Two of these plates form the root of a telescopic boom, welded to the sides of its 120 mm high beam. One shape should serve both sides; 300 a year.

From the boom's pivot, forward and up in mm:

- Pivot pin, 35 mm, at (0, 0); its M8 flag screw at (0, 34).
- Lift cylinder pin, 35 mm, at (465, -112); M8 flag screw at (431, -112).
- Telescope cylinder pin, 25 mm, at (100, 237).
- Beam from 55 to 175 high, starting at -50.
- M8 hose clamp at (-5, 68); M5 sensor screws at (-15, 205) and (45, 205).

A sleeve slides along the beam and comes back to 145. Its lower edge there is 32 high, and it must pass above the lift cylinder's pin.

Per plate, the lift cylinder pushes up with 20.3 kN and the telescope cylinder along the beam with 21 kN, many times a day outdoors.

The sleeve splits the plate into an upright heel and a horn that reaches forward beneath it. The heel's front edge stands at 133 mm, 12 mm short of the sleeve; at the sleeve's lower edge the rounded inner corner narrows that gap to 3.4 mm.

The neck where the horn leaves the heel is the critical section. It takes 20.3 kN x 0.32 m = 6.5 kN m. I bow the underside downward, which makes the neck about 116 mm deep at its narrowest. At 18 mm thick that gives about 160 MPa nominal. The inner corner raises the stress locally, so it gets a 60 mm radius, the largest feature of the outline after the belly. S355 leaves margin for repeated loading.

The eyes have radii of 48 mm at the pivot, 42 mm at the horn and 33 mm at the telescope pin.

Laser cutting makes this curved outline as cheaply as a straight one. The pin bores are finished in line after the two plates are welded to the beam. Screw holes for both sides are in every plate, so there is one part to stock.

The part in CadQuery (millimetres):

```python
"""Heel plate."""

from math import acos, atan2, cos, degrees, dist, radians, sin
import cadquery as cq

FLAG_TAIL = 34
FLAG_WAYS = {"pivot": 90, "horn": 180, "lift foot": 0, "tilt": 114, "swing": 270}
PIVOT_R = 48
PIVOT_PIN = 35
HEEL_T = 18
HORN_PIN = (465, -112)
HORN_R = 42
HORN_BELLY, NECK_R, NECK_Z = (265, 145, 280), 60, 62  # the belly's centre and radius, and the fillet over the neck
SLEEVE_SPAN = (853, 1965)
COLLAR_T = 8
TELESCOPE_OUT = 700
TELESCOPE_AXIS = 237
TELESCOPE_PINS = (100, 1735)
HEEL_FRONT = SLEEVE_SPAN[0] - COLLAR_T - TELESCOPE_OUT - 12
RAM_PIN = 25
ANGLE_SENSOR_AT = (15, 205)
ANGLE_SCREWS = [(0, -30), (0, 30)]
HEEL_CLAMP = (-5, 68)


def polar(r, angle, centre=(0, 0)):
    return centre[0] + r * cos(radians(angle)), centre[1] + r * sin(radians(angle))


def flag_screw(name, pin_at=(0, 0)):
    return polar(FLAG_TAIL, FLAG_WAYS[name], pin_at)


def wrap(*discs):
    """The outline of a band laid anticlockwise round discs (x, y, r); a negative r is a hollow, 0 a corner."""
    pairs = list(zip(discs, discs[1:] + discs[:1]))
    normals = [degrees(atan2(b[1] - a[1], b[0] - a[0]) - acos((a[2] - b[2]) / dist(a[:2], b[:2]))) for a, b in pairs]
    outline = cq.Workplane("XY").moveTo(*polar(discs[0][2], normals[-1], discs[0]))
    for (a, b), before, after in zip(pairs, normals[-1:] + normals, normals):
        if a[2]:
            sweep = (after - before) % 360 if a[2] > 0 else -((before - after) % 360)
            outline = outline.threePointArc(*(polar(a[2], before + sweep * f, a) for f in (0.5, 1)))
        outline = outline.lineTo(*polar(b[2], after, b))
    return outline.close()


result = (
    wrap(
        (0, 0, PIVOT_R),
        HORN_BELLY,
        (*HORN_PIN, HORN_R),
        (HEEL_FRONT + NECK_R, NECK_Z, -NECK_R),
        (TELESCOPE_PINS[0], TELESCOPE_AXIS, HEEL_FRONT - TELESCOPE_PINS[0]),
        (-25, 226, 20),
        (-92, 178, 20),
    )
    .extrude(HEEL_T)
    .faces(">Z")
    .workplane(origin=(0, 0, 0))
    .pushPoints([(0, 0), HORN_PIN])
    .hole(PIVOT_PIN)
    .pushPoints([(TELESCOPE_PINS[0], TELESCOPE_AXIS)])
    .hole(RAM_PIN)
    .pushPoints([HEEL_CLAMP, flag_screw("pivot"), flag_screw("horn", HORN_PIN)])
    .hole(8)
    .pushPoints([(ANGLE_SENSOR_AT[0] + v, ANGLE_SENSOR_AT[1]) for _, v in ANGLE_SCREWS])
    .hole(5)
)
```
